The shoulder of a humanoid robot has two crossed drives; this link carries the second on the first. Datum: where their axes meet, X outward along the pitch axis, Y rearward along the roll axis.

- Pitch output: face at x -68, facing outward.
- Roll output: face at y -44, facing forward.
- Both outputs: 66 mm across, 32 mm spigot, ten M4 threads on a 55 mm circle, 30° apart but for two opposite gaps, which lie along Y on the pitch output and along X on the roll output. A 3.5 mm dowel stands in one gap of each, at y 27.5 and at x 27.5.
- The arm's shell turns about Y with a radius of 57 mm, between y -43.4 and 43.4.
- Covers: the front one takes four M3 screws on a 62 mm circle round Y; the rear one two at x -63.5, z ±12, on a face at y 44. They leave a radius of 59 mm round X at the pitch output.
- A 4 mm cable runs from the pitch output's centre to the front of the roll output's.
- Peak torque 204 N m about X or Y. 200 a year, indoors.

Two faces at right angles call for an angle bracket: one leg on the pitch output, the other round the front of the roll output. Both legs are 9 mm thick, milled from one block of 7075-T6.

Either drive's torque twists the corner between the legs. The bracket therefore keeps most of its 72 mm width through the corner, which has an inside radius of 6.5 mm, as a 12 mm cutter leaves it.

Only 2 mm lie between the pitch leg and the turning arm shell. The M4 heads on that leg are sunk 4 mm deep, flush with the surface, with 5 mm of metal left under them. The cable runs in a groove of the same leg for the same reason.

The corners are trimmed to stay within the cover's 59 mm radius. The covers' M3 threads are cut in the front leg and in the rear edge.

The model, in CadQuery:

```python
"""Shoulder yoke. An angle from the shoulder pitch output round to the front of the roll drive, with most of its width kept through its filleted corner."""

import math
import cadquery as cq

SHOULDER_FACE = 68  # from the roll axis in to the pitch drive's output face
PITCH = {2: 0.4, 2.5: 0.45, 3: 0.5, 4: 0.7, 5: 0.8, 6: 1, 8: 1.25}
CLEAR = {2: 2.4, 2.5: 2.9, 3: 3.4, 4: 4.5, 5: 5.5, 6: 6.6}
CAP_HEAD = {2.5: (4.5, 2), 3: (5.5, 2.5), 4: (7, 3), 5: (8.5, 4), 6: (10, 5)}  # ISO 4762: across, key
LEAD_IN = 0.5
TEN = (30, 60, 90, 120, 150, 210, 240, 270, 300, 330)

M = dict(out_circle=55, spigot=32, screw=4, face=44, outputs=TEN)
DOWEL = 3.5
CHEEK = {"L": 10, "M": 9, "S": 7}  # thickness of a plate on an output
CORNER = 6.5  # inside radius left by a 12 mm cutter


def polar(d, angles):
    return [(d / 2 * math.cos(math.radians(a)), d / 2 * math.sin(math.radians(a))) for a in angles]


def holes(plane, points, d, depth, start=0):
    """Pins to cut with, from start to depth below the plane."""
    return cq.Workplane(plane).workplane(offset=-start).pushPoints(points).circle(d / 2).extrude(start - depth)


def output_for(body, m, plane, thick, sunk=0):
    """The pilot bore, dowel hole and screw holes of a plate on a drive's output; sunk: the grip under counterbored heads."""
    screws = polar(m["out_circle"], m["outputs"])
    body = (
        body.cut(holes(plane, [(0, 0)], m["spigot"], thick))
        .edges(cq.selectors.NearestToPointSelector(plane.origin.toTuple()))
        .chamfer(LEAD_IN)
        .cut(holes(plane, screws, CLEAR[m["screw"]], thick))
        .cut(holes(plane, polar(m["out_circle"], [180]), DOWEL + 0.1, 4))
    )
    if sunk:
        body = body.cut(holes(plane, screws, CAP_HEAD[m["screw"]][0] + 0.5, thick, sunk))
    return body


SHOULDER_PITCH_OUT = cq.Plane(origin=(-SHOULDER_FACE, 0, 0), xDir=(0, -1, 0), normal=(-1, 0, 0))
SHOULDER_ROLL_OUT = cq.Plane(origin=(0, -M["face"], 0), xDir=(-1, 0, 0), normal=(0, 1, 0))
SHOULDER_CAP_SCREWS, YOKE_HALF, YOKE_GRIP = polar(62, (45, 135, 225, 315)), 36, 5
YOKE_X, YOKE_Y = CHEEK["M"] - SHOULDER_FACE, M["face"] + CHEEK["M"]

h, x, face = YOKE_HALF, -SHOULDER_FACE, M["face"]

yoke = (
    cq.Workplane("XY")
    .polyline([(x, face), (x, -YOKE_Y), (h, -YOKE_Y), (h, -face), (YOKE_X, -face), (YOKE_X, face)])
    .close()
    .extrude(h, both=True)
    .edges(cq.selectors.NearestToPointSelector((YOKE_X, -face, 0)))
    .fillet(CORNER)
)
front = (
    cq.Workplane("XZ")
    .moveTo(0, h)
    .lineTo(x, h)
    .lineTo(x, -h)
    .lineTo(0, -h)
    .threePointArc((h, 0), (0, h))
    .close()
    .extrude(YOKE_Y, both=True)
)
yoke = yoke.intersect(front)

side = cq.Plane(origin=(x, 0, 0), xDir=(0, 1, 0), normal=(1, 0, 0))
for s in (1, -1):  # trimmed to lie inside the cover's bell
    yoke = yoke.cut(
        cq.Workplane(side)
        .polyline([(10, s * h), (face, s * 20), (face, s * (h + 1)), (10, s * (h + 1))])
        .close()
        .extrude(CHEEK["M"])
    )
    yoke = yoke.cut(
        cq.Workplane(side)
        .polyline([(-YOKE_Y, s * 24), (-face, s * h), (-YOKE_Y, s * h)])
        .close()
        .extrude(20)
    )
yoke = (
    yoke.edges("|X")
    .edges(cq.selectors.BoxSelector((x, 9, -h - 1), (YOKE_X, 11, h + 1)))
    .fillet(30)
)

yoke = output_for(yoke, M, SHOULDER_PITCH_OUT, CHEEK["M"], sunk=YOKE_GRIP)
yoke = output_for(yoke, M, SHOULDER_ROLL_OUT, CHEEK["M"])
yoke = yoke.cut(cq.Workplane("XZ").moveTo(YOKE_X - 1, 0).circle(4).extrude(YOKE_Y))  # cable way
yoke = yoke.cut(holes(SHOULDER_ROLL_OUT, SHOULDER_CAP_SCREWS, 3, CHEEK["M"]))

# Threads; the core drill goes four pitches deeper.
end = cq.Plane(origin=(YOKE_X - 4.5, face, 0), xDir=(-1, 0, 0), normal=(0, 1, 0))
yoke = yoke.cut(holes(end, [(0, -12), (0, 12)], 3, 8))
yoke = yoke.cut(holes(end, [(0, -12), (0, 12)], 3 - PITCH[3], 8 + 4 * PITCH[3]))

result = yoke
```
